This is the upper half of a clamp that holds a cable conduit on a moving robot arm. The conduit is 48 mm across. It lies half sunk in a plastic saddle, whose flat top is level with the conduit's axis and measures 104 mm across the conduit by 25 mm along it.

Two M8 cap screws, 86 mm apart and centred on the conduit, pass through cap and saddle into the arm. With the lowest saddle, which is 48 mm high, they are 70 mm long under the head. At least 10 mm must be left for the thread in the arm. Heads are 13 mm across.

About 3 kg of cable hangs on a clamp, which at 2 g pulls with 60 N in any direction. Blown rain reaches it. Each machine has five, so 200 a year.

The load is small. What matters is that two screws press the conduit evenly and don't dig into the plastic below. A steel cap does that, with ears that cover the whole saddle top. It is a plain profile cut from 25 mm S355 plate, as wide as the saddle, then drilled in a jig and painted.

The half bore is 48 mm, and the arch round it is 12 mm thick. The ears are 11 mm high, which leaves 11 mm of the screw for the thread in the arm. Holes are 9 mm. At the height of the ears the arch is 34 mm from the middle and the screw head begins at 36.5 mm, so the head sits flat with 2.5 mm to spare.

The undersides of the ears lie 1 mm above the middle of the bore. Level with it, they would land on the saddle just as the two half bores close to 48 mm, the conduit's own size, and nothing sure would hold the conduit against 60 N along its length. With the 1 mm, the screws squeeze the conduit by that much before the ears land.

The model, in CadQuery:

```python
"""Clamp cap."""

import cadquery as cq

CLEAR = {3: 3.4, 4: 4.5, 5: 5.5, 6: 6.6, 8: 9, 10: 11, 12: 13.5, 16: 17.5, 20: 22}
CONDUIT_D = 48
CLAMP_W = 25
CLAMP_FOOT = 104
CLAMP_EAR = 12  # top of the ears over the bore's middle
CLAMP_NIP = 1  # their undersides over it: the conduit is squeezed by so much before they land
CLAMP_R = 36
CLAMP_SCREWS = [(0, y) for y in (-43, 43)]

height = CLAMP_EAR

bore = cq.Workplane("YZ").circle(CONDUIT_D / 2).extrude(CLAMP_W, both=True)
upper_half = cq.Workplane("XY", origin=(0, 0, CLAMP_NIP)).box(
    2 * CLAMP_W, 2 * CLAMP_FOOT, 2 * CLAMP_R, centered=(True, True, False)
)

result = (
    cq.Workplane("YZ")
    .circle(CLAMP_R)
    .extrude(CLAMP_W / 2, both=True)
    .union(cq.Workplane("XY").box(CLAMP_W, CLAMP_FOOT, 2 * CLAMP_EAR))
    .cut(bore)
    .intersect(upper_half)
    .copyWorkplane(cq.Workplane("XY", origin=(0, 0, height)))
    .pushPoints(CLAMP_SCREWS)
    .hole(CLEAR[8], height + 1)
)
```
